- The hard back of a plush cat toy, under the fur; a hand leans on it with 100 N at X 15.
- Datum: floor under the rear axle; X ahead, Y left, Z up, in mm.
- Lower shell: rim at Z 12, 61 wide, X -27.2 to 76.5. A locating lip rises 1.5, with its outer face 1.65 inside the outline. Screws 2 x 8 come up at (-17.8, ±10.8, 20) and (52.5, ±15.3, 25).
- Drive unit: load seats by the axle bearings at (0, 9.8, 14.25) and (-2.3, -8, 22.95).
- Speaker: 15 across, facing up at X 26.
- Cell: top edge Z 24.8 at Y 17.2; mustn't rise.
- Tail support: grooved foot in the rear wall, top Z 27.4, web 3.8 wide there, widening 3° a side downward; groove 1.7.
- Ears: cloth tongues need 4.4 x 7.6 at (42.9, ±18.8).
- Fur: inside height Z 45.5.
- Yearly need: 200,000.

A hand's weight must reach the axle bearings without bending the lower shell. Two posts therefore hang from the roof and end 0.1 mm above the drive unit's seats. They stay clear in normal use and touch when the shell gives.

The piece is injection moulded in ABS with a 1.4 mm wall. That passes the locating lip with 0.25 mm to spare and fits the tail foot's 1.7 mm groove. The domed top reaches Z 45.

The tail's slot is 3.9 mm wide at the top and opens to 5.5 mm at the rim. The foot slides in from below, and the mould shuts on leaning faces instead of sliding ones.

Four screw bosses with 1.6 mm pilots are tied to the wall by ribs, and one more rib keeps the cell down. The speaker sits in a 15.25 mm ring under seven 1.6 mm sound holes.

The model, in build123d:

```python
"""Dome."""

import functools
import math
from bisect import bisect
from itertools import accumulate
from build123d import *

BELLY_Z = 3.5  # underside of the base, and lower edge of the plush
EAR_SEAM_X = 42  # the cross seam, which holds the ears, runs straight down the cheek
EAR_SLOT, EAR_SLOT_AT = (4.4, 7.6), (EAR_SEAM_X + 0.9, 18.8)  # room in the dome for each ear's cloth tongue
FOOT_TOP = 27.4
FOOT_WEB = 3.8
FOOT_LEAN, FOOT_PLAY = 3, 0.1  # slot and web widen downward, so that the dome's mould shuts on leaning faces
WALL, DOME_WALL, RIB, TALL_RIB, DRAFT, FINE_DRAFT = 1.3, 1.4, 1.1, 1.35, 1, 0.6
FLOOR_Z, RIM_Z = BELLY_Z + WALL, 12
RIM = (30.5, -27.2, 9, 76.5, 2.2, 1.9)  # where base and dome meet
DOME = [(RIM_Z, *RIM),
        (14, 30.4, -27.1, 9, 76.3, 2.2, 1.9),
        (18, 30, -26.8, 9, 74.7, 2.15, 1.95),
        (23, 29.2, -26, 10, 71, 2.1, 2.1),
        (28, 27.8, -24.3, 12, 67.4, 2.1, 2.3),
        (33, 25.6, -20.5, 15, 63.9, 2.1, 2.5),
        (38, 21.9, -13.2, 18, 60.2, 2.2, 2.6),
        (41.8, 17.1, -4.3, 20, 55.6, 2.2, 2.6),
        (44, 12.1, 4.9, 22, 48.6, 2.2, 2.6),
        (45, 7.5, 12.5, 25, 40.5, 2.2, 2.6)]
DOME_TOP = DOME[-1][0]
SCREW_D = 2
PILOT_D = 1.6
PILOT_DEPTH = 8
BOSS_D = 4.4
TOWERS = [(x, side * y, top) for x, y, top in ((-17.8, 10.8, 20), (52.5, 15.3, 25)) for side in (-1, 1)]
WHEEL_D = 24
AXLE_Z = WHEEL_D / 2
PEGS = [(-2.3, 9.1), (16.1, 10.3), (21.9, -3.5)]
PEG_BOSS_D = 3.8
BEARING_SEATS, POST_D, POST_PLAY = [(0, 9.8, AXLE_Z + 2.25), (PEGS[0][0], -8, AXLE_Z + PEGS[0][1] + PEG_BOSS_D / 2 - 0.05)], 3.2, 0.1
CELL, CELL_AT, CELL_PLAY = (32, 5, 20), (30.5, 17.2), 0.35  # 502030 pouch with its protection board, on edge
CELL_KEEPER_X = (19, 37)
SPEAKER_D = 15
SPEAKER_X = 26
SPEAKER_SEAT_Z = 42
SPEAKER_RING_H = 2.5
SOUND_HOLE_D, SOUND_HOLE_R, SOUND_HOLES = 1.6, 3.6, 6
UPWARD = Plane(origin=(0, 0, 0), x_dir=(0, -1, 0), z_dir=(0, 0, 1))
STANDING = (Align.CENTER, Align.CENTER, Align.MIN)


def outline_points(s, half, low, mid, high, n_low, n_high):
    """24 points round an egg-shaped section at station s: 2 x half wide at mid, reaching from low to high.
    n is how full each side is (2: an ellipse)."""
    points = []
    for end, power, way in ((high, n_high, 1), (low, n_low, -1)):
        turns = [k * math.pi / 200 for k in range(201)]
        fine = [Vector(way * half * math.copysign(abs(math.cos(t)) ** (2 / power), math.cos(t)), (end - mid) * abs(math.sin(t)) ** (2 / power)) for t in turns]
        run = [0, *accumulate((b - a).length for a, b in zip(fine, fine[1:]))]
        spots = [(bisect(run, d := run[-1] * k / 12) - 1, d) for k in range(12)]
        points += [fine[i] + (fine[i + 1] - fine[i]) * ((d - run[i]) / (run[i + 1] - run[i])) for i, d in spots]
    return [p + Vector(0, mid, s) for p in points]


def egg(*row):
    return Wire([Edge.make_spline(outline_points(*row), periodic=True, parameters=list(range(25)))])


def even(rows, count):
    """Rows at even steps, on curves that pass through the given ones and never overshoot them."""
    steps = [math.hypot(b[0] - a[0], max(abs(b[i] - a[i]) for i in (1, 2, 4))) for a, b in zip(rows, rows[1:])]
    rates = [[(v - u) / h for u, v in zip(a, b)] for a, b, h in zip(rows, rows[1:], steps)]
    slopes = [rates[0], *([2 * p * q / (p + q) if p * q > 0 else 0 for p, q in zip(a, b)] for a, b in zip(rates, rates[1:])), rates[-1]]
    out = []
    for i in range(count):
        s, k = i * sum(steps) / (count - 1), 0
        while k < len(steps) - 1 and s > steps[k]:
            s, k = s - steps[k], k + 1
        t, h = s / steps[k], steps[k]
        out.append([(1 + 2 * t) * (1 - t) ** 2 * a + t * (1 - t) ** 2 * h * p + t * t * (3 - 2 * t) * b + t * t * (t - 1) * h * q
                    for a, b, p, q in zip(rows[k], rows[k + 1], slopes[k], slopes[k + 1])])
    return out


def inset(rows, wall, first=-math.inf, last=math.inf):
    """The rows of the room that lies one wall inside a body, between the stations first and last."""
    fine, out = even(rows, 600), []
    stations = [s for s in (first, last) if math.isfinite(s)] + [r[0] for r in fine if first + 0.01 < r[0] < last - 0.01]
    for s in sorted(stations):
        row = min(fine, key=lambda r: abs(r[0] - s))
        near = [(r, math.sqrt(wall ** 2 - (r[0] - s) ** 2)) for r in fine if abs(r[0] - s) < wall]
        half, low, high = min(r[1] - d for r, d in near), max(r[2] + d for r, d in near), min(r[4] - d for r, d in near)
        if half > wall / 8 and high - low > wall / 4:
            out.append((s, half, low, low + (high - low) * min(max((row[3] - low) / (high - low), 0.2), 0.8), high, *row[5:]))
    return out


def body(rows, at, count=30):
    return Solid.make_loft([at * egg(*row) for row in even(rows, count)])


def boss(x, y, z0, z1, d, mode=Mode.ADD):
    """A drafted boss or cored hole, d across at z0 and narrowing toward z1."""
    with Locations(Plane((x, y, z0), x_dir=(1, 0, 0), z_dir=(0, 0, z1 - z0))):
        Cone(d / 2, d / 2 - abs(z1 - z0) * math.tan(math.radians(DRAFT)), abs(z1 - z0), align=STANDING, mode=mode)


def rib(a, b, z0, z1, thick=RIB, mode=Mode.ADD):
    """A drafted rib from a to b in plan, with its root at z0."""
    a, b = Vector(*a, z0), Vector(*b, z0)
    with BuildSketch(Plane((a + b) / 2, x_dir=b - a, z_dir=(0, 0, z1 - z0))) as root:
        Rectangle((b - a).length, thick)
    extrude(root.sketch, abs(z1 - z0), taper=FINE_DRAFT, mode=mode)


def bore(x, y, z0, z1, d, lead_in=0.2):
    """A straight hole from z0 to z1, with a lead-in at z0."""
    with Locations(Plane((x, y, z0), x_dir=(1, 0, 0), z_dir=(0, 0, z1 - z0))):
        Cylinder(d / 2, abs(z1 - z0), align=STANDING, mode=Mode.SUBTRACT)
        Cone(d / 2 + lead_in, d / 2, lead_in, align=STANDING, mode=Mode.SUBTRACT)


def widened(d, height):
    """The root of a drafted boss whose tip is d across."""
    return d + 2 * abs(height) * math.tan(math.radians(DRAFT))


def pilot(x, y, z0, z1):
    """The drafted hole in which a screw cuts its thread, with a lead-in at z0."""
    slope = math.tan(math.radians(FINE_DRAFT))
    mouth = PILOT_D / 2 + SCREW_D * slope
    with Locations(Plane((x, y, z0), x_dir=(1, 0, 0), z_dir=(0, 0, z1 - z0))):
        Cone(mouth, mouth - abs(z1 - z0) * slope, abs(z1 - z0), align=STANDING, mode=Mode.SUBTRACT)
        Cone(mouth + 0.3, mouth - 0.1, 0.4, align=STANDING, mode=Mode.SUBTRACT)


def foot_slot(top_width):
    """The wedge through the dome's rear wall in which the web of the stalk's foot lies."""
    height = FOOT_TOP - RIM_Z
    with BuildPart() as wedge:
        with BuildSketch(Plane.XY.offset(RIM_Z)):
            with Locations((RIM[1] - 2, 0)):
                Rectangle(9, top_width + 2 * height * math.tan(math.radians(FOOT_LEAN)), align=(Align.MIN, Align.CENTER))
        extrude(amount=height, taper=FOOT_LEAN)
    return wedge.part


@functools.cache
def dome_room(wall):
    return body(inset(DOME, wall, first=RIM_Z, last=DOME_TOP - wall), UPWARD)


with BuildPart() as room:
    add(dome_room(DOME_WALL))
    # screw bosses, each tied to the wall
    for x, y, top in TOWERS:
        outward = Vector(-1, math.copysign(0.7, y)) if x < 0 else Vector(0.45, math.copysign(1, y))
        boss(x, y, DOME_TOP, top, widened(BOSS_D, DOME_TOP - top), Mode.SUBTRACT)
        rib((x, y), (x + 9 * outward.X, y + 9 * outward.Y), DOME_TOP, top + 0.5, RIB + 0.4, Mode.SUBTRACT)
    # a rib along the cell's top edge keeps it in its pocket, without touching it
    rib(*[(x, CELL_AT[1]) for x in CELL_KEEPER_X], DOME_TOP, FLOOR_Z + CELL[2] + CELL_PLAY + 0.2, TALL_RIB, Mode.SUBTRACT)
    for x, y, seat in BEARING_SEATS:
        boss(x, y, DOME_TOP, seat + POST_PLAY, widened(POST_D, DOME_TOP - seat), Mode.SUBTRACT)
    # speaker ring with its seat
    boss(SPEAKER_X, 0, DOME_TOP, SPEAKER_SEAT_Z - SPEAKER_RING_H, SPEAKER_D + 2.8, Mode.SUBTRACT)
with BuildPart() as dome:
    add(body(DOME, UPWARD))
    add(room.part, mode=Mode.SUBTRACT)
    bore(SPEAKER_X, 0, SPEAKER_SEAT_Z - SPEAKER_RING_H, SPEAKER_SEAT_Z, SPEAKER_D + 0.25, 0.3)
    boss(SPEAKER_X, 0, SPEAKER_SEAT_Z, DOME_TOP - DOME_WALL - 0.2, SPEAKER_D - 1.6, Mode.SUBTRACT)
    with Locations((SPEAKER_X, 0, SPEAKER_SEAT_Z)):
        Cylinder(SOUND_HOLE_D / 2, 4, align=STANDING, mode=Mode.SUBTRACT)
        with PolarLocations(SOUND_HOLE_R, SOUND_HOLES):
            Cylinder(SOUND_HOLE_D / 2, 4, align=STANDING, mode=Mode.SUBTRACT)
    for x, y, top in TOWERS:
        pilot(x, y, top, top + PILOT_DEPTH)
    # slots for the stalk's foot and for the ears' allowances
    add(foot_slot(FOOT_WEB + FOOT_PLAY), mode=Mode.SUBTRACT)
    with BuildSketch(Plane.XY.offset(DOME_TOP)):
        with Locations((EAR_SLOT_AT[0], 0)), GridLocations(0, 2 * EAR_SLOT_AT[1], 1, 2):
            RectangleRounded(*EAR_SLOT, 1.5)
    extrude(amount=-DOME_TOP / 2, taper=FINE_DRAFT, mode=Mode.SUBTRACT)

result = dome.part
```
